Under the deck of a laboratory robot, a sliding cover's yoke moves in two open slots. Whatever is spilled there must be caught and led out through the base, not on to the electrics.

Datum: the thermal cycler's centre and the deck's underside, y rearward.
- Slots: x = 70 to 81 between y = 61 and 233, and x = -81 to -61 between y = 55 and 233.
- The yoke's drive nut reaches 35 below the deck and stays within y = 72 to 222.
- Its 8 mm screw runs 25.5 below the deck and continues rearward to a motor bracket at y = 242 to 266. The bracket's foot and its screws stay within 6 of the deck; its upright and the motor's screws, from y = 260, hang 46.5 below.
- The cycler's cold plate reaches back to y = 59 between x = -70 and 70, 4 to 20 below the deck.
- Heater leads enter from the front, 24 below the deck, and need tying down near x = -5, y = 140.
- The base is 112 below the deck, with a drain hole at x = 45, y = 64, bushed to 8 mm. A polyurethane hose, 6 outside and 4 inside, leads from the tray down through it.

Expect water and 70% alcohol, at most 200 ml in one spill. 300 a year.

The tray has to lie under both slots and still let a screw, a bracket and wires through its ends. It is 172 x 203 outside with 3 mm walls. The sides rise to the deck, but the end walls stop 10 above the floor, below everything that crosses them.

The floor is 42 below the deck, 7 clear of the nut. Up to the low ends it holds 166 x 197 x 10 mm, about 327 ml, so a 200 ml spill stays in even if the drain is slow.

At 300 a year it is polyurethane cast in a silicone mould and painted. That lets the other features be cast in: four ears for M3 screws into the deck, a small bridge for the cable tie, and a drain spout directly over the base's hole. The spout is 10 outside with a 3.5 bore, which widens at its lower end to a socket 6.2 wide and 10 deep. The hose is glued in there, so the socket is left unpainted.

A plain spout, 7.5 outside, would not take the hose: the hose's 4 mm bore won't go over 7.5, nor its 6 mm outside into 3.5. Without the hose a spill would fall 55 mm free towards the 8 mm hole, and whatever missed it or splashed would land on the base, among the electrics. At 10 outside, the spout keeps a wall of 1.9 round the socket.

The floor is flat, so a film stays behind and has to dry.

The model, in build123d:

```python
"""Drip tray. Catches what runs through the yoke's ways, and drains it to the bench.

The origin lies on the cycler's centre line at the height of the bench, 164 below the deck's underside.
"""

from build123d import *

CUT = Mode.SUBTRACT
LEFT, RIGHT, FRONT, REAR, DOWN, UP = (-1, 0, 0), (1, 0, 0), (0, -1, 0), (0, 1, 0), (0, 0, -1), (0, 0, 1)
SIDES = (-1, 1)


def aim(at, z, x=None):
    """The place at a point, with the piece's z (and x) along the ways given."""
    return Location(Plane(at, x_dir=x, z_dir=z))


def square(a, b=None, u=0, v=0):
    """The four corners of an a x b pattern about (u, v)."""
    return [(u + i * a / 2, v + j * (b or a) / 2) for i in SIDES for j in SIDES]


BACK = 348
SKIN = 4
SCREEN = Pos(0, -306, 106) * Rot(54, 0, 0)
RELEASE = (-195, 100)
FASCIA_LUGS = [(s * 290, -265) for s in SIDES]
FEET, FOOT_H = square(590, 420, v=10), 10
SHEET, THIN, INNER, BASE_Z, CEILING_Z = 2, 1.5, 320, 50, 505
BASE_TOP, OUTER = BASE_Z + SHEET, INNER + SHEET
DECK_Z = 172
DECK_T = 8
UNDER = DECK_Z - DECK_T
WALL_Y, WALL_T, WALL_TOP = 245, 10, 485
BAY_Y = WALL_Y + WALL_T
FRAME_Y = BACK - SKIN
FAN_PITCH, FAN_AT, COOLER_AT, TANK_AT, INLET_AT = 105, (187, 122), (-182, 122), (-81, 119), (287, 98)
COOLER_HOLES, TANK_HOLES, SUPPLY_HOLES = square(122, FAN_PITCH), [(0, 46), (0, -26)], square(50, 150)
DATA_AT = [(75 - 30 * k, 155) for k in range(3)]
SPACER = 4
SUPPLY, MAINS_FUSE = Pos(175, 125, BASE_TOP + SPACER), aim((235, BAY_Y, 260), REAR, RIGHT)
POSTS = [(-125, -262), (125, -262), (-280, 222), (105, 222)]  # carry the deck on the base
BOARD = aim((-148, BAY_Y + 10, 322), REAR, RIGHT)
BOARD_HOLES = [(x, y) for x in (-120, 0, 120) for y in (-65, 65)]
PIVOT = (40, 492)
DOOR_ARM_X = 325
DOOR_ARM_T = 5
STRUT_TOP, STRUT_FOOT, STRUT_X, STRUT_EYE = (-5, 426), (20, 260), 341, 6
DOOR_BOSSES = [(-252, 212), (-233, 365)]
LOCK_Y = RELEASE[0]
LOCK_Z = 160
NESTS = [Pos(-228, 78), Pos(113, 78)]
POCKETS = [Pos(-230, -74), Pos(-230, -189)]
POCKET_FLOOR = 128
CHILLER_Z = POCKET_FLOOR - 8
SPINNERS = [Pos(-58, -186), Pos(167, -50), Pos(167, -190)]  # the chip centrifuge, then the recovery centrifuges
BOWL_Z = 120
DAMPER_H = 7
GASKET_GAP = 1.2
BOWL_TOP = UNDER - DAMPER_H
NEST_TOP = UNDER - GASKET_GAP
BOWL_HOLES, SERVO_HOLES, NEST_HOLES = square(93), square(27), square(80, 102)
LID_Z = DECK_Z + 1.5
LID_T = 6
HINGE_Z = LID_Z + LID_T / 2
LIDS = {  # place, width to the hinge side, length, corner radius, hinges along the length
    "Chip lid": (SPINNERS[0], 144, 140, 40, (0,)),
    "Recovery cover": (Pos(167, -120), 134, 278, 45, (-60, 60)),
    "Tip bracket": (NESTS[0] * Rot(0, 0, 90), 110, 150, 10, (0,))}
HINGES = [place * Pos(w / 2 + LID_T, y, HINGE_Z) for place, w, _, _, ys in LIDS.values() for y in ys]
STRIP = Pos(63, -143)
STRIP_TOP = DECK_Z + 3
MAGNET_X, MAGNET_Z, POST_YS = 12.5, 123, (-42, 42)
REACH = 17.5
ACTUATOR_HOLES = square(23)
LIFTER_Z = MAGNET_Z - REACH
LIFTER = STRIP * Pos(MAGNET_X, 0, LIFTER_Z)
CYCLER = Pos(-58, -48)
BEZEL_T = 6
PELTIER_T = 4
BEZEL_HOLES = square(76, 105)
BLOCK_SCREWS = [(x, s * 27) for x in (-36, 0, 36) for s in SIDES]
DISC_STACK = 5.25
COLD_TOP, COLD_SIZE = UNDER - PELTIER_T, (140, 118, 16)
COLD_Z = COLD_TOP - COLD_SIZE[2]
COVER_TRAVEL = 130
YOKE_X = 77
YOKE_Y = 212
YOKE_T = 3
COVER_RIBS = (122, 205)
DRIP_FLOOR, DRIP_EARS, DRIP_TIE, DRAIN = 122, square(188, 164, v=143), (-5, 140), CYCLER * Pos(45, 64)
RAIL_H = 13
BLOCK_HOLES = square(20)
AXIS_H, MOTOR_HOLES, FOOT_HOLES, NUT_SIDE = 25.5, square(31), [(-8, 17), (8, 17)], 29  # NEMA 17
ARM_X, ARM_HALF, ARM_Z, ARM_FRONT, BEAM_X, BEAM_T = -163.5, 30, (224, 380), -222, 20.5, 8
CARRIAGE_Y, CARRIAGE_TOP = WALL_Y - RAIL_H - 10, WALL_TOP + 2
X_TRAVEL, Y_TRAVEL, Z_TRAVEL = 448, 342, 100
NOZZLE_OUT, NOZZLE_Y, NOZZLE_Z = 116, 111.5, 272
ARM, HEAD = Pos(ARM_X, 0), Pos(ARM_X - NOZZLE_OUT, NOZZLE_Y)
HEAD_X = 74
HEAD_T = 8
HEAD_Y = (-20, 52)
NECK_Y = NOZZLE_Y + 38
SADDLE_Y = NOZZLE_Y + 42
SADDLE_Z = 362
Y_SCREW_Z = 322
BARREL_L = 50
DOSE = 18
EJECT_SPRING = 29.5
SHELF_Z = NOZZLE_Z + BARREL_L
EJECTOR_TOP = SHELF_Z + YOKE_T + EJECT_SPRING + SHEET
COLLAR_Z = EJECTOR_TOP + DOSE
PUMP_Z = COLLAR_Z + 10 + REACH
SLIDE_Z, Z_MOTOR_Z = (SHELF_Z + PUMP_Z) / 2, PUMP_Z + 20
PUMP = HEAD * aim((0, 0, PUMP_Z), DOWN, RIGHT)
X_RAILS = [aim((ARM_X, WALL_Y, z), FRONT, RIGHT) for z in (DECK_Z + AXIS_H, 470)]
Y_RAIL = ARM * aim((BEAM_X, SADDLE_Y, SADDLE_Z), LEFT, FRONT)
Z_RAIL = HEAD * aim((HEAD_X, 0, SLIDE_Z), LEFT, DOWN)
COVER_RAIL = CYCLER * aim((0, YOKE_Y, UNDER), DOWN, FRONT)
X_MOTOR = aim((-235, CARRIAGE_Y - 9.5, DECK_Z + AXIS_H), RIGHT, REAR)
Y_MOTOR = ARM * aim((BEAM_X - AXIS_H, 176, Y_SCREW_Z), FRONT, UP)
Z_MOTOR = HEAD * aim((HEAD_X - AXIS_H, NUT_SIDE, Z_MOTOR_Z), DOWN, FRONT)
COVER_MOTOR = CYCLER * aim((NUT_SIDE, 266, UNDER - AXIS_H), FRONT, LEFT)
MOTORS = {"X": X_MOTOR, "Y": Y_MOTOR, "Z": Z_MOTOR, "Cover": COVER_MOTOR}
NUTS = {"X": X_MOTOR * Pos(0, 0, ARM_X - X_MOTOR.position.X) * Rot(0, 0, 90),
        "Y": Y_MOTOR * Pos(0, 0, Y_MOTOR.position.Y - SADDLE_Y),
        "Z": Z_MOTOR * Pos(0, 0, Z_MOTOR.position.Z - SLIDE_Z),
        "Cover": COVER_MOTOR * Pos(0, 0, COVER_MOTOR.position.Y - COVER_RAIL.position.Y)}
GUIDES = {"X": (X_RAILS, X_TRAVEL, 75), "Y": ([Y_RAIL], Y_TRAVEL, 100), "Z": ([Z_RAIL], Z_TRAVEL, 50), "Cover": ([COVER_RAIL], COVER_TRAVEL, 50)}
LIGHT, UV_LAMP, CAMERA = (aim((0, y, CEILING_Z), DOWN, RIGHT) for y in (-110, -15, -72))
COVER_POSTS, COVER_POST = [(69 * k, 197) for k in (-3, -1, 1, 3)], 48  # standoffs under the drive cover, and their length
TRAY_Z = 420
LOOP_X = ARM_X + BEAM_X - RAIL_H - YOKE_T
ANCHORS = {  # screwed tie anchors at the ends of the travelling wires: what each stands on, where, the way it faces, the way the wires run
    "a3": ("Cable tray-1", (78, BAY_Y + 20, TRAY_Z), UP, RIGHT), "a4": ("Cable arm-1", (ARM_X - 25, BAY_Y + 20, CARRIAGE_TOP + SHEET), UP, RIGHT),
    "a7": ("Long standoff-1", (LOOP_X, -12, 238), LEFT, REAR), "a8": ("Saddle-1", (LOOP_X, SADDLE_Y, 293), LEFT, REAR),
    "k1": ("Cover yoke-1", (CYCLER * Pos(YOKE_T - YOKE_X, 193, 182)).position, RIGHT, UP),
    "k2": ("Cover yoke-1", (CYCLER * Pos(-57, YOKE_Y - 5, UNDER - RAIL_H - YOKE_T)).position, DOWN, REAR)}


def rail_holes(axis):
    _, travel, pitch = GUIDES[axis]
    count = (travel + 20) // pitch
    return [(travel / 2 + pitch * (k - count / 2), 0) for k in range(count + 1)]


def rear(at, y=FRAME_Y):
    return aim((at[0], y, at[1]), REAR, RIGHT)


def tie_place(point, out, way):
    """The place of a tie mount."""
    return aim(point, out, Vector(way).cross(Vector(out)))


def above(places, points, z):
    """Screws with their heads up, at the points of each place."""
    return [place * Pos(x, y, z) for place in places for x, y in points]


def below(places, points, z):
    return [place * Rot(180, 0, 0) for place in above(places, points, z)]


def flanks(x, points, out=1):
    """Screws at (y, z) on both sides, heads outward or inward."""
    return [aim((s * x, y, z), (s * out, 0, 0)) for s in SIDES for y, z in points]


HERE = Location()
CLEARANCE = {2.5: 2.9, 2.9: 3.4, 3: 3.4, 4: 4.5, 4.2: 4.8, 5: 5.5}
SCREWS = {  # joint: screw, places of the heads' bearing faces; the threadlocker on centrifuges, drives, arm and door gear is left out
    "feet": ("Cap screw M5x50", below([HERE], FEET, FOOT_H / 2)),
    "base": ("Button screw M4x8", flanks(OUTER, [(y, 64) for y in (-270, 0, 270)])),
    "deck": ("Button screw M4x10", flanks(OUTER, [(y, DECK_Z - DECK_T / 2) for y in (-255, 0, 160)])),
    "post tops": ("Countersunk screw M4x16", above([HERE], POSTS, DECK_Z)),
    "post feet": ("Button screw M4x10", below([HERE], POSTS, BASE_Z)),
    "back wall": ("Button screw M4x10", flanks(OUTER, [(WALL_Y + WALL_T / 2, z) for z in (230, 445)])),
    "back wall foot": ("Cap screw M4x16", below([HERE], [(x, WALL_Y + WALL_T / 2) for x in (-260, -90, 90, 260)], UNDER)),
    "ceiling": ("Button screw M4x8", flanks(OUTER, [(y, PIVOT[1]) for y in (-70, 190)])),
    "rear frame": ("Button screw M4x8", flanks(OUTER, [(328, z) for z in (130, 470)])),
    "rear panel": ("Button screw M4x8", [rear((x, z), FRAME_Y + SHEET) for x in (-311, 0, 311) for z in (260, 491)]),
    "side panels": ("Tapping screw 4.2x13", flanks(INNER, [(-90, 196), (72, 435), (285, 435), (275, 196)], -1)),
    "top cover": ("Tapping screw 4.2x13", flanks(INNER, [(72, 468), (285, 468)], -1)),
    "fascia": ("Button screw M4x10", above([HERE], FASCIA_LUGS, DECK_Z + 5)),
    "chin": ("Cap screw M4x10", below([HERE], [(s * 230, -285) for s in SIDES], BASE_Z - 6)),
    "door arms": ("Button screw M4x12", flanks(DOOR_ARM_X, DOOR_BOSSES, -1)),
    "pivots": ("Button screw M5x20", flanks(DOOR_ARM_X + DOOR_ARM_T + 1.2, [PIVOT])),
    "strut tops": ("Button screw M5x20", flanks(STRUT_X + STRUT_EYE / 2 + 1.2, [STRUT_TOP])),
    "strut feet": ("Button screw M5x30", flanks(STRUT_X + STRUT_EYE / 2 + 1.2, [STRUT_FOOT])),
    "locks": ("Button screw M4x6", flanks(OUTER + 2, [(LOCK_Y + s * 20, LOCK_Z - 25) for s in SIDES])),
    "screen": ("Tapping screw 2.9x9.5", below([SCREEN], square(184, 50), -12)),
    "supply": ("Button screw M4x10", below([SUPPLY], SUPPLY_HOLES, -SHEET - SPACER)),
    "mains fuse": ("Cap screw M3x8", above([MAINS_FUSE], [(-13, 0), (13, 0)], 3)),
    "deck earth": ("Button screw M4x8", [rear((285, DECK_Z - DECK_T / 2), BAY_Y + 1.5)]),
    "board": ("Cap screw M3x6", above([BOARD], BOARD_HOLES, 1.6)),
    "rear fan": ("Button screw M4x8", above([rear(FAN_AT)], square(FAN_PITCH), 0)),
    "radiator": ("Button screw M4x8", above([rear(COOLER_AT)], COOLER_HOLES, 0)),
    "tank": ("Button screw M3x6", above([rear(TANK_AT)], TANK_HOLES, 0)),
    "inlet": ("Button screw M3x6", above([rear(INLET_AT)], [(-20, 0), (20, 0)], 3)),
    "data": ("Button screw M3x6", above(map(rear, DATA_AT), [(0, -15), (0, 15)], 2)),
    "light": ("Button screw M3x6", above([LIGHT], [(-245, 0), (245, 0)], 2)),
    "uv lamp": ("Button screw M3x6", above([UV_LAMP], [(-250, 18), (250, 18)], 2)),
    "camera": ("Button screw M3x6", above([CAMERA], [(0, -20), (0, 20)], 2)),
    "tray": ("Cap screw M3x6", [rear((x, TRAY_Z - 14), BAY_Y + SHEET) for x in (-180, 80)]),
    "nests": ("Cap screw M3x10", below(NESTS, NEST_HOLES, NEST_TOP - 4)),
    "drip tray": ("Cap screw M3x8", below([CYCLER], DRIP_EARS, UNDER - 4)),
    "jackets": ("Cap screw M3x8", below(POCKETS, square(114, 98), UNDER - 4)),
    "chiller": ("Cap screw M3x12", below(POCKETS[:1], [(-26, 0), (26, 0)], CHILLER_Z - PELTIER_T - 4)),
    "bowls": ("Button screw M3x5", below(SPINNERS, BOWL_HOLES, BOWL_TOP - SHEET)),
    "servos": ("Button screw M4x10", above(SPINNERS, SERVO_HOLES, BOWL_Z + SHEET + 0.8)),
    "hinges": ("Cap screw M3x10", above(HINGES, [(9.5, -12), (9.5, 12)], 1)),
    "strip": ("Countersunk screw M3x20", above([STRIP], [(MAGNET_X, y) for y in POST_YS], STRIP_TOP)),
    "lifter plate": ("Cap screw M3x12", below([LIFTER], [(0, y) for y in POST_YS], 0)),
    "lifter": ("Cap screw M2.5x6", above([LIFTER], ACTUATOR_HOLES, YOKE_T)),
    "bezel": ("Countersunk screw M4x25", above([CYCLER], BEZEL_HOLES, DECK_Z + BEZEL_T)),
    "block": ("Cap screw M3x30", below([CYCLER], BLOCK_SCREWS, COLD_Z - DISC_STACK)),
    "heated cover": ("Cap screw M3x8", [CYCLER * place for place in flanks(YOKE_X + 5, [(y, 200) for y in COVER_RIBS])]),
    **{f"{a} rail": ("Cap screw M3x8", above(GUIDES[a][0], rail_holes(a), 3.5)) for a in GUIDES},
    **{f"{a} block": ("Cap screw M3x10", above(GUIDES[a][0], BLOCK_HOLES, RAIL_H + 7)) for a in ("X", "Y")},
    **{f"{a} block": ("Cap screw M3x6", above(GUIDES[a][0], BLOCK_HOLES, RAIL_H + YOKE_T)) for a in ("Z", "Cover")},
    **{f"{a} motor": ("Cap screw M3x6", above([MOTORS[a]], MOTOR_HOLES, YOKE_T)) for a in MOTORS},
    **{f"{a} bracket": ("Cap screw M3x8", [MOTORS[a] * aim((x, YOKE_T - AXIS_H, z), REAR) for x, z in FOOT_HOLES]) for a in MOTORS},
    **{f"{a} nut": ("Cap screw M3x20", [NUTS[a] * aim((s * 10, 4.5, 0), REAR) for s in SIDES]) for a in NUTS},
    "drive cover": ("Button screw M3x6", above([HERE], COVER_POSTS, DECK_Z + COVER_POST + THIN)),
    "beam": ("Cap screw M4x20", [ARM * rear((BEAM_X + BEAM_T / 2, z), WALL_Y - RAIL_H) for z in (240, 302, 364)]),
    "cable arm": ("Button screw M3x8", above([ARM], [(x, CARRIAGE_Y + 5) for x in (-24, 4)], CARRIAGE_TOP + SHEET)),
    "end plate": ("Cap screw M3x8", [ARM * aim((BEAM_X + BEAM_T / 2, ARM_FRONT - SHEET, Y_SCREW_Z + s * 14), FRONT) for s in SIDES]),
    "outer cover": ("Button screw M3x6", [ARM * aim((ARM_HALF, y, 260), RIGHT) for y in (-30, 190)]),
    "inner cover": ("Button screw M3x6", below([ARM], [(BEAM_X + BEAM_T / 2, y) for y in (-180, -130, -10)], ARM_Z[0])),
    "arm cap": ("Countersunk screw M3x10", [ARM * aim((ARM_HALF + 3, ARM_FRONT + 7, z), RIGHT) for z in (260, 350)]),
    "head plate": ("Cap screw M4x16", [HEAD * aim((HEAD_X, NECK_Y - NOZZLE_Y + s * 9, SADDLE_Z), LEFT) for s in SIDES]),
    "head cover": ("Button screw M3x8", [HEAD * aim((HEAD_X + HEAD_T / 2, HEAD_Y[0] - 3, z), FRONT) for z in (250, 460)]),
    "pump": ("Cap screw M2.5x6", above([PUMP], ACTUATOR_HOLES, YOKE_T)),
    "barrel": ("Cap screw M3x6", below([HEAD], [(0, -9), (0, 9)], SHELF_Z - 3)),
}
SENSORS = {"X": aim((ARM_X - 42, WALL_Y, 222), FRONT, RIGHT), "Y": ARM * aim((BEAM_X, SADDLE_Y + 30, 293), LEFT, FRONT),
           "Z": HEAD * aim((HEAD_X, -14, PUMP_Z + 4), LEFT, DOWN), "Cover": CYCLER * aim((-25, YOKE_Y + 27, UNDER), DOWN, FRONT)}
SCREWS |= {f"{a} sensor": ("Cap screw M3x10", above([place], [(0, 0)], 5)) for a, place in SENSORS.items()}
SCREWS |= {f"{tie} anchor": ("Button screw M3x5", [tie_place(*where) * Pos(0, 0, 2)]) for tie, (_, *where) in ANCHORS.items()}


def rect(u0, u1, v0, v1, r=0):
    with BuildSketch() as s, Locations(((u0 + u1) / 2, (v0 + v1) / 2)):
        RectangleRounded(abs(u1 - u0), abs(v1 - v0), r) if r else Rectangle(abs(u1 - u0), abs(v1 - v0))
    return s.sketch


def pads(w, h, r=0, at=((0, 0),)):
    with BuildSketch() as s, Locations(*at):
        RectangleRounded(w, h, r) if r else Rectangle(w, h)
    return s.sketch


def discs(d, at=((0, 0),)):
    with BuildSketch() as s, Locations(*at):
        Circle(d / 2)
    return s.sketch


def prism(sketch, axis, start, end, mode=Mode.ADD):
    """Extrudes a sketch, drawn in (y, z), (x, z) or (x, y), along X, Y or Z."""
    plane, way = {"X": (Plane.YZ, RIGHT), "Y": (Plane.XZ, REAR), "Z": (Plane.XY, UP)}[axis]
    return extrude(Pos(Vector(way) * min(start, end)) * (plane * sketch), abs(end - start), dir=way, mode=mode)


def size_of(name):
    return [float(v) for v in name.split()[-1].lstrip("M").split("x")]


def along(joint, d, start, end, frame=HERE, mode=CUT, side=0):
    """A hole or boss on each screw of a joint, from start to end below its head."""
    with Locations(*[frame.inverse() * place * Pos(0, 0, -(start + end) / 2) for place in SCREWS[joint][1] if place.position.X * side >= 0]):
        Cylinder(d / 2, end - start, mode=mode)


def clear(*joints, frame=HERE):
    for joint in joints:
        name, places = SCREWS[joint]
        d, length = size_of(name)
        along(joint, CLEARANCE[d], 0, length, frame)
        if "Countersunk" in name:
            with Locations(*[frame.inverse() * place for place in places]):
                Cone(0, 1.12 * d, 1.12 * d, align=(Align.CENTER, Align.CENTER, Align.MAX), mode=CUT)


half, front, back = YOKE_X + 9, 51, 254
with BuildPart() as p:
    prism(rect(-half, half, front, back, 8), "Z", DRIP_FLOOR - 3, UNDER)
    prism(pads(22, 12, 3, DRIP_EARS), "Z", UNDER - 4, UNDER)
    prism(rect(3 - half, half - 3, front + 3, back - 3, 5), "Z", DRIP_FLOOR, UNDER, CUT)
    prism(rect(3 - half, half - 3, front, back), "Z", DRIP_FLOOR + 10, UNDER, CUT)
    prism(Pos(DRIP_TIE[1], DRIP_FLOOR) * (rect(-5, 5, 0, 5) - rect(-3, 3, 0, 3)), "X", DRIP_TIE[0] - 2.5, DRIP_TIE[0] + 2.5)  # takes a cable tie
    prism(CYCLER.inverse() * DRAIN * discs(10), "Z", DRIP_FLOOR - 15, DRIP_FLOOR)
    prism(CYCLER.inverse() * DRAIN * discs(3.5), "Z", DRIP_FLOOR - 15, DRIP_FLOOR, CUT)
    prism(CYCLER.inverse() * DRAIN * discs(6.2), "Z", DRIP_FLOOR - 15, DRIP_FLOOR - 5, CUT)  # the drain hose is glued in here
    clear("drip tray", frame=CYCLER)

result = p.part
```
